- Fixed magnetic part of a fluid seal that holds 1 bar round a turning shaft; vacuum above, air below.
- Shaft: magnetic, 13.86 mm in diameter, up to 60 rpm. Fits, run-out and heat can move it 0.048 mm off centre.
- Housing: 26 H6 bore, non-magnetic. An FKM O-ring, 23.5 × 1.5, seals between the two.
- Both ends are clamped with 2 kN between flat rings, 20 mm bore and 25.9 mm outside. Up to 22 mm of length is free.
- Field source: 26 samarium-cobalt buttons, 4.5 mm diameter by 2 mm, at least 1.03 T, magnetised through the thickness.
- Fluid: 40 mT magnetic oil. One ring of it in a strong, sharply concentrated field holds about 0.15 bar.
- 15 to 80 °C.
- Build rate: 200 a year.

The body must carry flux and survive in vacuum, so I turn it from 430 stainless. The bore is 14 mm, a gap of 0.07 mm, which leaves 0.022 mm when the shaft is at its worst.

Two slots, 2.15 mm wide, take 13 magnets each, with like poles facing, and divide the piece into three poles. Square notches 0.7 mm deep cut their bores into 5, 8 and 5 tips, each 0.3 mm wide. Eighteen rings at 0.15 bar make 2.7 bar, a reserve for an off-centre shaft.

The magnets go in through the bore. Behind each slot only 0.9 mm of wall remains. It saturates, but still takes an estimated 60% of the flux, and a thicker wall would take more. The 2 kN clamp puts just 28 MPa of direct stress on it. The O-ring's groove, 23.7 mm at the root and 2 mm wide, lies in the middle of the upper pole and gives 23% squeeze.

Outside and tips are ground in one holding, so the tips run true with the outside and stay clear of the shaft. The gap itself is uneven when the shaft is off centre: 0.022 mm on one side and 0.118 mm on the other at worst.

The part in FreeCAD (millimetres):

```python
"""Pole piece."""

import FreeCAD as App
import Part
from FreeCAD import Vector

FINE_EDGE = 0.2
BEARING_D = 26
POLE_BORE = 14
POLE_D = BEARING_D - 0.01  # ground with the bore, so that the tips stay clear of the shaft
TIP_PITCH, TIP_LAND, NOTCH_DEPTH = 1, 0.3, 0.7
POLE_NOTCHES = (4, 7, 4)  # in each of three poles: 18 tips, each holding a ring of fluid
SLOT_D, SLOT_W = 24.2, 2.15  # the thin wall behind a slot saturates
POLE_GROOVE_D = 23.7
POLE_GROOVE_W = 2
POLE_WIDTHS = [n * TIP_PITCH + TIP_LAND for n in POLE_NOTCHES]
POLE_STARTS = [sum(POLE_WIDTHS[:i]) + i * SLOT_W for i in range(len(POLE_NOTCHES))]
POLE_L = POLE_STARTS[-1] + POLE_WIDTHS[-1]
POLE_GROOVE_Z = POLE_L - POLE_WIDTHS[-1] / 2
SLOT_ZS = [z - SLOT_W for z in POLE_STARTS[1:]]
NOTCH_D, NOTCH_W = POLE_BORE + 2 * NOTCH_DEPTH, TIP_PITCH - TIP_LAND
NOTCH_ZS = [z + TIP_LAND + i * TIP_PITCH for z, n in zip(POLE_STARTS, POLE_NOTCHES) for i in range(n)]


def disc(d, z, length):
    """A disc that stands on z."""
    return Part.makeCylinder(d / 2, length, Vector(0, 0, z))


pole = disc(POLE_D, 0, POLE_L)
pole = pole.makeChamfer(FINE_EDGE, [e for e in pole.Edges if isinstance(e.Curve, Part.Circle)])
pole = pole.cut(disc(POLE_BORE, -1, POLE_L + 2))

groove_z = POLE_GROOVE_Z - POLE_GROOVE_W / 2
groove = disc(BEARING_D, groove_z, POLE_GROOVE_W).cut(disc(POLE_GROOVE_D, groove_z, POLE_GROOVE_W))
pole = pole.cut(groove)
for z in SLOT_ZS:
    pole = pole.cut(disc(SLOT_D, z, SLOT_W))
for z in NOTCH_ZS:
    pole = pole.cut(disc(NOTCH_D, z, NOTCH_W))

result = pole.removeSplitter()
Part.show(result)
```
